In a robot's wrist, this short shaft takes the drive from a spur gear on the outside to a bevel gear near the middle.

Positions along the shaft, from the point where the two bevel axes cross:
- Bevel gear, bore 11.99, hub ending at 31.5. Its teeth push sideways with 416 N at 20. A shim and a spacer follow, up to 37.
- Ball bearings 12 x 28 x 8, at 37 to 45 and 100 to 108. They go on from opposite ends, and the shaft must hold them apart.
- A spacer to 115, then a spur gear, bore 11.99, from 115 to 126.

Both gears use keys 4 mm wide and 10 long, seated 2.5 deep. Peak torque is 8.2 Nm, reversing, at about 2,430 rpm. The housing is greased for life. We need 1,000 a year.

Both bearings and both gears have 12 mm bores, so the ends are 12.01 mm, ground for a light press fit. Between 45 and 100 the shaft is 16 mm. That gives each inner ring a 2 mm shoulder, stays clear of the outer rings, and sets the bearings' distance without a sleeve.

It also suits the process: 16 mm bright bar of 42CrMo4 needs turning only at its ends. The keyseats are milled in V-blocks and the journals ground.

The bevel overhangs. At the middle of the first bearing it bends the shaft by 416 x 21 = 8.7 Nm, which is 51 MPa in 12 mm. Torsion, with the keyseat taken off the diameter, is about 49 MPa. The alloy steel bears both, reversing.

The shaft starts at 19 and ends at 126, flush with the spur gear. Keyseats are centred at 25.5 and 120, within their gears.

CAD program (FreeCAD, mm):

```python
"""Transfer shaft."""

import FreeCAD as App
import Part
from FreeCAD import Vector

SEAT = 0.01
EDGE = 0.5
WIDE, HIGH, KEY_SEAT = 4, 4, 2.5  # DIN 6885 A
KEY_LENGTH = 10
DIAMETER = 12
PLACES = (25.5, 120)


def spun(profile):
    """A profile of (radius, z), turned about z."""
    wire = Part.makePolygon([Vector(r, 0, z) for r, z in profile + profile[:1]])
    return Part.Face(wire).revolve(Vector(0, 0, 0), Vector(0, 0, 1), 360)


def keyway(x, z):
    """A round-ended slot along z, cut outwards from its floor at x."""
    r = WIDE / 2
    low, high = z - KEY_LENGTH / 2 + r, z + KEY_LENGTH / 2 - r
    a, b = Vector(x, -r, low), Vector(x, r, low)
    c, d = Vector(x, r, high), Vector(x, -r, high)
    outline = Part.Wire([
        Part.Arc(a, Vector(x, 0, low - r), b).toShape(),
        Part.LineSegment(b, c).toShape(),
        Part.Arc(c, Vector(x, 0, high + r), d).toShape(),
        Part.LineSegment(d, a).toShape(),
    ])
    return Part.Face(outline).extrude(Vector(HIGH, 0, 0))


seat = (DIAMETER + SEAT) / 2
collar = 16 / 2

shaft = spun([
    (0, 19),
    (seat - EDGE, 19),
    (seat, 19 + EDGE),
    (seat, 45),
    (collar - EDGE, 45),
    (collar, 45 + EDGE),
    (collar, 100 - EDGE),
    (collar - EDGE, 100),
    (seat, 100),
    (seat, 126 - EDGE),
    (seat - EDGE, 126),
    (0, 126),
])

for z in PLACES:
    shaft = shaft.cut(keyway(DIAMETER / 2 - KEY_SEAT, z))

result = shaft
Part.show(result)
```
